- The surface on which the rider of a floor scrubber stands, often with wet shoes.
- Datum: x rearward from the toe wall's face, y from the centreline.
- It covers a flat presence switch, x 3 to 265, y ±235, and must pass the rider's weight on to it.
- A foot pedal stands in the platform: x 20 to 124, y 46 to 194. Nothing may touch it.
- Four M6 screws at x 25 and 242, y ±215, hold mat and switch down. Each has a spacer sleeve 10 mm across and 8 mm long, and a washer 18 mm across under its head. The switch is 3 mm thick.
- Rider 75 kg. Water, detergent and dirt.
- The step should stay low.
- 600 pieces a year.

Shoes need grip, and the switch below needs a soft layer that passes weight on. EPDM sheet does both and stands up to water and detergent. It is 6 mm thick and cut in one stroke on a steel-rule die, holes included.

The outline matches the switch, 262 × 470 mm with 8 mm corners. The cut-out for the pedal runs to x 130 and from y 42 to 198, so 4 to 6 mm stay free beside and behind it. It is open toward the toe wall.

There are 166 holes of 11 mm, in staggered rows 20 mm apart. Their edges grip the sole, and water sinks into them instead of lying under the shoe. At least 11 mm of rubber stays between them.

Four 10.4 mm holes pass the sleeves. Mat and switch are 9 mm together, so the 8 mm sleeves let the screws squeeze them by 1 mm and no more.

The model, in FreeCAD:

```python
"""Mat. The toe wall's face, the brief's x 0, lies at x 1070 here, and the platform's top at z 112."""

import FreeCAD as App
import Part
from FreeCAD import Vector

SIDES = (-1, 1)


def slab(u0, u1, v0, v1, radius, start, end):
    """An oblong with rounded corners between two heights."""
    box = Part.makeBox(u1 - u0, v1 - v0, end - start, Vector(u0, v0, start))
    return box.makeFillet(radius, [e for e in box.Edges if e.BoundBox.ZLength > 1])


def bore(places, d, start=-30, end=30):
    return [Part.makeCylinder(d / 2, end - start, at + Vector(0, 0, start)) for at in places]


FRAME_HALF = 238
TOE_X = 1070
FLOOR_Z = 112
MAT_SEATS = [Vector(x, s * 215, FLOOR_Z) for x in (1095, 1312) for s in SIDES]
SWITCH_T = 3
MAT_T = 6
SLEEVE_D = 10
MAT = (TOE_X + 3, 1335, 3 - FRAME_HALF, FRAME_HALF - 3)
PEDAL_ROOM = (TOE_X - 10, 1200, 42, 198)

grid = [Vector(x + 11 * (k % 2), y, FLOOR_Z) for k, y in enumerate(range(-190, 191, 20)) for x in range(1090, 1312, 22)]

mat = slab(*MAT, 8, FLOOR_Z + SWITCH_T, FLOOR_Z + SWITCH_T + MAT_T)
mat = mat.cut(slab(*PEDAL_ROOM, 8, FLOOR_Z, FLOOR_Z + 130))
mat = mat.cut(bore(MAT_SEATS, SLEEVE_D + 0.4))
mat = mat.cut(bore([at for at in grid if at.x > PEDAL_ROOM[1] + 12 or at.y < PEDAL_ROOM[2] - 12], 11))

result = mat
Part.show(result)
```
